- Turns the push of a servo's rod into rotation of an aircraft's control surface. Ailerons, elevators and rudders all use the same part.
- Datum: the hinge axis, with x aft and z up.
- Inside the surface, a 16 mm tube lies on the axis. Two 0.6 mm skins run from a nose of 8.7 mm radius to a point 66 mm aft.
- The lower skin has a slot 29 mm long and 4 mm wide, centred at x 19.5.
- The servo's arm is 27 mm long, and surface and servo must turn by equal angles, up to ±25°.
- The rod ends in a ball link with an M3 screw, beside the part.
- Rod force with the servo stalled: 119 N at neutral, 131 N at 25°.
- Outdoors, in rain and dust.
- Six in an aircraft, 480 a year.

For equal angles the eye must be 27 mm from the hinge and square under it, at x 0. The slot starts at x 5, so the blade leaves the skin further aft and is raked forward to the eye.

It is cut by laser from 3 mm 6061-T6, which passes the 4 mm slot with room for paint and glue. The eye is tapped M3, so the link's screw needs no nut. At a 0.5 mm pitch, 3 mm gives six turns of thread.

Where the blade leaves its base it is about 12 mm wide, measured square across. The stalled servo gives 119 N x 16 mm = 1,900 N mm there at neutral. At 25° the rod's 131 N also has a part of 55 N up or down the horn, 14 mm to the side of that section, which adds up to 770 N mm. Over 3 x 12²/6 = 72 mm³ the sum is 37 MPa, or about 60 MPa with the link pulling 5 mm to one side, which is low for this alloy.

The base is a wedge that fits behind the tube and between both skins as far as x 56. It is bonded to all three, so it also serves as a rib. Anodising protects the bare metal.

The model, in CadQuery:

```python
"""Horn. A rib with a blade that is raked forward, so that its eye lies square under the hinge. Drawn flat from the hinge axis: x aft, y up (the brief's z), and its thickness along z."""

import math
import cadquery as cq

GLUE = 0.2  # half of it lies under each skin
PLAY = 0.2  # added to the tube's diameter
FLAP_CHORD = 66
FLAP_R = 8.7
FLAP_WALL = 0.6
FLAP_SEAM = 0.1
FLAP_TUBE_D = 16
FLAP_RIB_END = 56
HORN_T, HORN_REACH, HORN_R, HORN_BASE = 3, 27, 4.5, (11, 30)


def flap_rib(thick):
    """The wedge behind the tube."""
    edge = FLAP_WALL + FLAP_SEAM / 2
    slope = math.asin(FLAP_R / math.hypot(FLAP_CHORD, edge)) - math.atan(edge / FLAP_CHORD)
    r = FLAP_R - (FLAP_WALL + GLUE / 2)
    x, z = r * math.sin(slope), r * math.cos(slope)
    start, end = FLAP_TUBE_D * 0.35, FLAP_RIB_END
    head = z - (start - x) * math.tan(slope)
    tail = z - (end - x) * math.tan(slope)
    tube = cq.Workplane("XY").circle((FLAP_TUBE_D + PLAY) / 2).extrude(thick)
    return (
        cq.Workplane("XY")
        .polyline([(start, -head), (end, -tail), (end, tail), (start, head)])
        .close()
        .extrude(thick)
        .cut(tube)
    )


def on_eye(angle):
    """A point on the rim of the eye."""
    a = math.radians(angle)
    return HORN_R * math.cos(a), -HORN_REACH + HORN_R * math.sin(a)


front, back = HORN_BASE
blade = (
    cq.Workplane("XY")
    .moveTo(*on_eye(145))
    .threePointArc(on_eye(145 + 165 / 2), on_eye(145 + 165))
    .lineTo(back + 2, -3)
    .lineTo(front + 2, -3)
    .close()
    .extrude(HORN_T)
)
hole = cq.Workplane("XY").center(0, -HORN_REACH).circle(3 / 2).extrude(HORN_T)  # M3

result = flap_rib(HORN_T).union(blade).cut(hole)
```
